Each side of a toy robot's head has a soft, lit ear. I need the hard piece inside it that holds the ear's neck open and carries the lamps. Use the ear's axis as datum, with z 0 where the ear's flange bears and z positive outward.

- Soft ear: neck bore 58 mm, its edge at z 0 chamfered 0.9 mm; flange 68 mm across, 2.2 mm thick, held on its outer side by a rib of the case.
- Lamp board: 36 mm across, underside at z 7.5, two 2.2 mm screws 13 mm above and below the axis. Its wires leave inward, 13 mm behind the axis.
- Case: two posts for 2.2 mm screws driven from the rear, 20 mm above and below the axis at z -4.4, faces 22 mm forward of it. Stops near the front and rear edges leave room down to z -1.95.

Children knock the ear and pull it with up to 90 N. One design must fit both sides; 100,000 a year.

The ear stays on only while its flange can't fold inward. A ring-shaped spigot, 59.2 mm across and 7 mm high, stretches the 58 mm neck by 2 %. A 69 mm disc backs the whole flange.

The disc is 1.8 mm thick, so it sits 0.15 mm from the case's stops and a knock goes into them instead of the two screws.

ABS, injection moulded, suits 100,000 a year, and the shape needs no slide. The screws run across the draw, so the two lugs have slots open at their inner ends in place of round holes. Spigot and lamp posts draw the other way.

Both sides of the spigot's root are rounded at R0.9, because that corner takes the bending when the ear is pulled sideways. An 8 mm hole behind the axis passes the lamp wires. The lugs lie symmetrically above and below the axis, so the same piece fits left and right.

CAD program (build123d, mm):

```python
"""Ear carrier."""

import math
from build123d import *

PLATE = 1.8  # hidden mouldings
DRAFT = 0.5
FIT = 0.3  # how near z 0 an edge must lie to be picked for rounding
PLATE_FILLET = PLATE / 2
POD_WALL = 2
POD_NECK_R = 31
POD_FLANGE_T = 2.2
POD_PLAY = 0.2
POD_STRETCH = 0.6
EAR_RIB_X = 95
EAR_RIB_T = 1.4
CARRIER_R, CARRIER_SPIGOT_H = 34.5, 7
CARRIER_LUG_X, CARRIER_LUG_Y, CARRIER_LUG_PITCH, CARRIER_LUG_W = 87.5, -22, 40, 8
CARRIER_WIRE_D = 8
LAMP_SCREW_PITCH = 26
LAMP_RISE = 7.5
LAMP_PADS_AT = (-13, 0)
SMALL = dict(d=2.2, head=4.2, high=1.8, pilot=1.75, clear=2.4, boss=4.4)
ON, UNDER = (Align.CENTER, Align.CENTER, Align.MIN), (Align.CENTER, Align.CENTER, Align.MAX)
SIDES = (-1, 1)
CARRIER_X = EAR_RIB_X - EAR_RIB_T / 2 - POD_PLAY - POD_FLANGE_T
LAMP_SCREWS = [(0, s * LAMP_SCREW_PITCH / 2) for s in SIDES]


def flare(length, angle=DRAFT):
    return length * math.tan(math.radians(angle))


def boss(screw, length):
    """A drafted boss under z = 0, cored for a tapping screw, with a lead-in."""
    pilot, outer, lead = screw["pilot"] / 2, screw["boss"] / 2, 0.3
    with BuildPart() as post:
        with BuildSketch(Plane.XZ):
            Polygon((pilot + lead, 0), (pilot, -lead), (pilot - flare(length), -length), (outer + flare(length), -length), (outer, 0), align=None)
        revolve(axis=Axis.Z)
    return post.part


bore, reach = POD_NECK_R - POD_WALL + POD_STRETCH, CARRIER_X - CARRIER_LUG_X
with BuildPart() as carrier:
    Cylinder(CARRIER_R, PLATE, align=UNDER)
    chamfer(carrier.edges().group_by(Axis.Z)[0], 0.5)
    Cone(bore, bore - flare(CARRIER_SPIGOT_H, 1), CARRIER_SPIGOT_H, align=ON)
    chamfer(carrier.edges().group_by(Axis.Z)[-1], POD_STRETCH)
    Cone(bore - PLATE, bore - PLATE + flare(CARRIER_SPIGOT_H, 1), CARRIER_SPIGOT_H, align=ON, mode=Mode.SUBTRACT)
    fillet(carrier.edges().filter_by(GeomType.CIRCLE).filter_by_position(Axis.Z, -FIT, FIT).sort_by(SortBy.RADIUS)[:2], PLATE_FILLET)  # both sides of the spigot's root
    with Locations([(x, y, LAMP_RISE) for x, y in LAMP_SCREWS]):
        add(boss(SMALL, LAMP_RISE))
    with BuildSketch(Plane.XY.offset(-PLATE)):
        with Locations((-CARRIER_LUG_Y - PLATE / 2, 0)), GridLocations(0, CARRIER_LUG_PITCH, 1, 2):
            Rectangle(PLATE + 2 * flare(reach - PLATE), CARRIER_LUG_W)
    extrude(amount=PLATE - reach - SMALL["head"] / 2 - 0.8, taper=DRAFT)
    with BuildSketch(Plane.YZ.offset(-CARRIER_LUG_Y)):
        with Locations((0, -reach - SMALL["head"] / 2)), GridLocations(CARRIER_LUG_PITCH, 0, 2, 1):
            SlotCenterToCenter(SMALL["head"], SMALL["clear"], rotation=90)
    extrude(amount=2 * PLATE, both=True, mode=Mode.SUBTRACT)
    with Locations(LAMP_PADS_AT):
        Cylinder(CARRIER_WIRE_D / 2, 2 * PLATE, mode=Mode.SUBTRACT)

result = carrier.part
```
